- Inboard half of a small robot's gearbox. It carries the motor and the inner ends of the gear axes.
- Datum: output axis, x forward, z outboard, mm. A cover closes it at z = 8.
- Motor: axis x = 20.25, can 20 across and 15 over flats (fore and aft), 25 long, front boss 6.15 x 1.7. Its pinion ends 10.3 past its face.
- A clip holds the motor from behind by two windows, 5 x 5, on the flat sides, pulling on z = -7.5.
- Output journal: tapered by 0.6 degrees a side, from 3.79 across at z = 0.5 to 4 at z = 10.6, its end chamfered by 0.3, with 19 N radial. The gear on it, 18.8 across, starts at 5.4.
- Pin: 2 across, x = 11.25, foot at z = 0.9. Its gears: 14.3 across from z = 3, 16 across from z = 8.
- Decks above and below, 22.5 apart, with holes 4 x 1.8 deep at x = -4.5 and 24.5, z = 8.
- Room: x from -20 to 35.
- 2,000 a year.

One piece has to place a motor, a shaft and a pin to each other, so I mould it in ABS, with walls of 1.3 and 0.6 degrees of draft. The cradle thins from root to mouth: its flat sides from 1.3 to 1.05, and its round sides, next to the decks, from 1.05 to 0.8.

The motor slides into a cradle 12 deep. A collar stops its face at z = -3. The pinion then ends at 7.3, which is 0.7 short of the gear at 8. Seated at z = 0 it would run into that gear. The cradle's root is rounded to 0.7. Two hooks, 1.5 high and 4.6 wide, formed by side jaws in the mould, take the clip's windows.

The journal's boss rises to 5.2. Less a chamfer of 0.3 at either end, the bore carries 4.1 of shaft, 3.84 across on average: 19 / (3.84 x 4.1) = 1.2 MPa. The bore has the journal's taper and 0.12 play, and the pin's socket 0.03.

Half-round dowels, 3.85 across and 1.6 long, are moulded at the parting face and enter the deck holes. Two pegs at the rear locate the cover, and two screw bosses stand at the front, clear of the gears. The shape is symmetrical about mid-height, so one mould serves both sides of the robot.

The model, in build123d:

```python
"""Gear case. The inboard half, with the motor's cradle. The round at the cradle's root runs out into the case's sides."""

from math import radians, tan
from build123d import *

STANDING = (Align.CENTER, Align.CENTER, Align.MIN)
DRAFT = 0.6
SLOPE = tan(radians(DRAFT))
LEAD_IN = 0.3
MODULE = 0.5
PINION_TEETH = 9
FIRST_TEETH = (27, 9)
THIRD_TEETH = (30, 15)
OUTPUT_TEETH = 30
PIN_X = MODULE * (THIRD_TEETH[1] + OUTPUT_TEETH) / 2
MOTOR_X = PIN_X + MODULE * (PINION_TEETH + FIRST_TEETH[0]) / 2
FIRST_Z = 3
SECOND_Z = 5.4
OUTPUT_Z = 10.6
END_PLAY = 0.2
PIN_D = 2
PIN_SEAT_PLAY = 0.03
JOURNAL_D = 4
JOURNAL_PLAY = 0.12
PILOT_D = 1.75
BOX_REAR = -12
BOX_FRONT = 30
BOX_H = 22.5
BOX_REAR_R = 4.5
BOX_FRONT_R = 2.5
CRADLE_L, CRADLE_D, CRADLE_FLATS, CRADLE_PLAY = 12, 22.3, 17.8, 0.2
HOOK_Z, HOOK_W, HOOK_L, HOOK_LAND, HOOK_H = -7.5, 4.6, 4.2, 0.8, 1.5
SPLIT, WALL, FLOOR, COVE_R = 8, 1.3, 0.9, 0.5
CRADLE_ROOT_R = 0.7  # half a wall, inside and outside the cradle, and round the motor's collar
PIN_BOSS_D = 4.4
JOURNAL_BOSS_D = 6.8
CASE_SCREWS = [(20.5, side * 7.4) for side in (-1, 1)]
SCREW_BOSS_D = 6.6
PEGS = [(-8.7, side * 7.9) for side in (-1, 1)]  # they locate the cover
POST_D = 3.8
PEG_D = 1.6
PEG_L = 2
MOTOR_Z, MOTOR_SEAT_D = -3, 9  # a collar holds the motor back, so that its stock shaft ends short of the third gear
DOWELS_X, DOWEL_L = (-4.5, 24.5), 1.6  # two dowels into each deck set track, toe and camber; they are moulded half on the case and half on the cover
DOWEL_HOLE_D = 4
DOWEL_PLAY = 0.15
CAN_D = 20
CAN_FLATS = 15
NOSE_D = 6.15
NOSE_PLAY = 0.1


def flatted(diameter, flats):
    with BuildSketch() as section:
        Circle(diameter / 2)
        Rectangle(flats, diameter + 1, mode=Mode.INTERSECT)
    return section.sketch


def gearbox_outline(inset=0):
    with BuildSketch() as outline:
        with Locations(((BOX_REAR + BOX_FRONT) / 2, 0)):
            Rectangle(BOX_FRONT - BOX_REAR - 2 * inset, BOX_H - 2 * inset)
        fillet(outline.vertices().group_by(Axis.X)[0], BOX_REAR_R - inset)
        fillet(outline.vertices().group_by(Axis.X)[-1], BOX_FRONT_R - inset)
    return outline.sketch


def drafted(diameter, height):
    """The diameter at the far end of a moulded boss or hole."""
    return diameter - 2 * height * SLOPE


def boss_feet(half, floor):
    """The edges at which free-standing bosses meet a case half's floor."""
    return half.edges().filter_by(GeomType.CIRCLE).filter_by(lambda e: e.is_closed and abs(e.arc_center.Z - floor) < 1e-6)


def half_dowels(keep):
    """They run right across a case half, whose room is cut afterwards."""
    with BuildPart() as part:
        with Locations([(x, 0, SPLIT) for x in DOWELS_X]):
            Cylinder((DOWEL_HOLE_D - DOWEL_PLAY) / 2, BOX_H + 2 * DOWEL_L, rotation=(90, 0, 0))
        chamfer(part.edges().filter_by(GeomType.CIRCLE), LEAD_IN)
        split(bisect_by=Plane.XY.offset(SPLIT), keep=keep)
    return part.part


with BuildPart() as part:
    Box(3 * BOX_FRONT, 2 * BOX_H, SPLIT, align=STANDING)
    extrude(Pos(MOTOR_X, 0) * flatted(CRADLE_D, CRADLE_FLATS), CRADLE_L, dir=(0, 0, -1), taper=DRAFT)
    mouth = CRADLE_PLAY + 2 * CRADLE_L * SLOPE
    extrude(Pos(MOTOR_X, 0, -CRADLE_L) * flatted(CAN_D + mouth, CAN_FLATS + mouth), CRADLE_L, dir=(0, 0, 1), taper=DRAFT, mode=Mode.SUBTRACT)
    with Locations((MOTOR_X, 0, MOTOR_Z)):
        Cone(drafted(MOTOR_SEAT_D, -MOTOR_Z) / 2, MOTOR_SEAT_D / 2, -MOTOR_Z, align=STANDING)
    fillet(part.edges().filter_by_position(Axis.Z, -0.01, 0.01).filter_by(lambda e: (e.center() - Vector(MOTOR_X, 0)).length < CRADLE_D), CRADLE_ROOT_R)
    extrude(Plane.XY.offset(SPLIT) * gearbox_outline(), SPLIT + CRADLE_L, dir=(0, 0, -1), taper=DRAFT, mode=Mode.INTERSECT)

    add(half_dowels(Keep.BOTTOM))
    extrude(Plane.XY.offset(SPLIT) * gearbox_outline(WALL), SPLIT - WALL, dir=(0, 0, -1), taper=DRAFT, mode=Mode.SUBTRACT)
    fillet(part.edges().filter_by_position(Axis.Z, WALL - 0.01, WALL + 0.01), COVE_R)
    for places, diameter, top in ((CASE_SCREWS, SCREW_BOSS_D, SPLIT), (PEGS, POST_D, SPLIT),
                                  ([(0, 0)], JOURNAL_BOSS_D, SECOND_Z - END_PLAY), ([(PIN_X, 0)], PIN_BOSS_D, FIRST_Z - END_PLAY)):
        with Locations(Plane.XY.offset(WALL)), Locations(places):
            Cone(diameter / 2, drafted(diameter, top - WALL) / 2, top - WALL, align=STANDING)
    fillet(boss_feet(part.part, WALL), COVE_R)
    with Locations(Plane.XY.offset(SPLIT)), Locations(PEGS):
        Cylinder(PEG_D / 2, PEG_L, align=STANDING)
    chamfer(part.edges().group_by(Axis.Z)[-1], LEAD_IN)

    root, tip = CRADLE_FLATS / 2 - LEAD_IN, CRADLE_FLATS / 2 + HOOK_H
    with BuildSketch(Plane.XZ.shift_origin((MOTOR_X, 0, 0))):
        Polygon((root, HOOK_Z - HOOK_L), (tip, HOOK_Z - HOOK_LAND), (tip, HOOK_Z), (root, HOOK_Z), align=None)
        mirror(about=Plane.YZ)
    extrude(amount=HOOK_W / 2, both=True)

    with Locations((MOTOR_X, 0, MOTOR_Z)):
        Cylinder((NOSE_D + NOSE_PLAY) / 2, WALL - MOTOR_Z, align=STANDING, mode=Mode.SUBTRACT)
    chamfer(part.edges().filter_by(GeomType.CIRCLE).filter_by_position(Axis.Z, MOTOR_Z - 0.01, MOTOR_Z + 0.01).sort_by(SortBy.RADIUS)[0], LEAD_IN)
    bore = JOURNAL_D + JOURNAL_PLAY
    Cone(drafted(bore, OUTPUT_Z) / 2, bore / 2, OUTPUT_Z, align=STANDING, mode=Mode.SUBTRACT)
    with Locations((PIN_X, 0, FLOOR)):
        Cylinder((PIN_D + PIN_SEAT_PLAY) / 2, SPLIT, align=STANDING, mode=Mode.SUBTRACT)
    with Locations(Plane.XY.offset(FLOOR)), Locations(CASE_SCREWS):
        Cone(drafted(PILOT_D, SPLIT - FLOOR) / 2, PILOT_D / 2, SPLIT - FLOOR, align=STANDING, mode=Mode.SUBTRACT)
    mouths = part.edges().filter_by(GeomType.CIRCLE).filter_by(lambda e: e.is_closed and e.arc_center.Z > WALL + 2 * COVE_R)
    chamfer(mouths.filter_by(lambda e: e.arc_center.X > -1 and e.radius < bore / 2), LEAD_IN)

result = part.part
```
